Two of these, stacked on a smooth 8 mm rod, drive it forward at each squeeze of a hand tool. Pushed off-centre, they must bite the rod; left alone, they must let it slide.

The rod has a 48 HRC skin and a film of oil. An 8 mm roller pushes the rear piece 13.4 to 14.5 mm below the rod's axis, with 1.5 kN at the lower point and 1.7 kN at the upper, and the rear one pushes the front one. The roller runs between two cheeks 9.7 mm apart, whose tops come within 8.5 mm of the axis beside these pieces. At rest a spring, 11 mm across, squares both pieces against a sleeve 10.8 mm across. The window they move in reaches 13 mm above the axis and 19 mm below. Each squeeze feeds 5.7 mm, and tilting must not eat much of it.

40,000 a year.

The hole decides everything. I size it to 8.15 mm and countersink the rear, which leaves a land of 2 mm. The plate then bites after 3.8 degrees, with its edges 2.5 mm apart along the rod. It holds from a friction of 2.53 / (2 x 14.5) = 0.087, or 0.094 with the push at 13.4 mm, which an oiled rod should still give. A looser hole would tilt further and waste feed.

The body is 17 mm wide. Below it a tail 8 mm wide passes between the cheeks and reaches 17.5 mm down, past the push. Its root is 7 mm under the axis with a 3 mm radius, so the cheeks don't lift it off the roller. If the two plates share 1.5 kN, the 3 mm tail bends with 0.75 kN x 7.5 mm / 12 mm³ = 470 MPa, before the root's concentration.

42CrMo4 at 52 HRC is harder than the rod. The plates are blanked, and blackened to hold the oil that helps them let go.

CAD program (FreeCAD, mm):

```python
"""Grip plate. A push on the tail cocks it, and the hole's edges bite the rod."""

import FreeCAD as App
import Part
from FreeCAD import Vector

GRIP_T, GRIP_W, GRIP_TOP, GRIP_SHOULDER, GRIP_TAIL, GRIP_R = 3, 17, 9.5, -6.5, -17.5, 1.5
TAIL_W, TAIL_ROOT, TAIL_ROOT_R = 8, -7, 3  # the tail's root clears the cheeks' tops, so that only the roller pushes it
GRIP_HOLE, GRIP_LAND = 8.15, 2  # countersunk behind: it grips from a friction of 0.09 and lets go up to 0.31
GRIP_SIDE = [(TAIL_W / 2, GRIP_TAIL, GRIP_R), (TAIL_W / 2, TAIL_ROOT, TAIL_ROOT_R), (GRIP_W / 2, GRIP_SHOULDER, GRIP_R),
             (GRIP_W / 2, GRIP_TOP, GRIP_R)]
GRIP = [(side * x, y, radius) for side in (1, -1) for x, y, radius in GRIP_SIDE[::side]]


corners = [Vector(x, y, 0) for x, y, radius in GRIP]
part = Part.Face(Part.makePolygon(corners + corners[:1])).extrude(Vector(0, 0, GRIP_T))
for x, y, radius in GRIP:
    middle = Vector(x, y, GRIP_T / 2)
    edge = min(part.Edges, key=lambda e: e.CenterOfMass.distanceToPoint(middle))
    part = part.makeFillet(radius, [edge])

hole = Part.makeCylinder(GRIP_HOLE / 2, GRIP_T)
countersink = Part.makeCone(GRIP_HOLE / 2, GRIP_HOLE / 2 + GRIP_T - GRIP_LAND, GRIP_T - GRIP_LAND,
                            Vector(0, 0, GRIP_LAND))

result = part.cut(hole).cut(countersink)
Part.show(result)
```
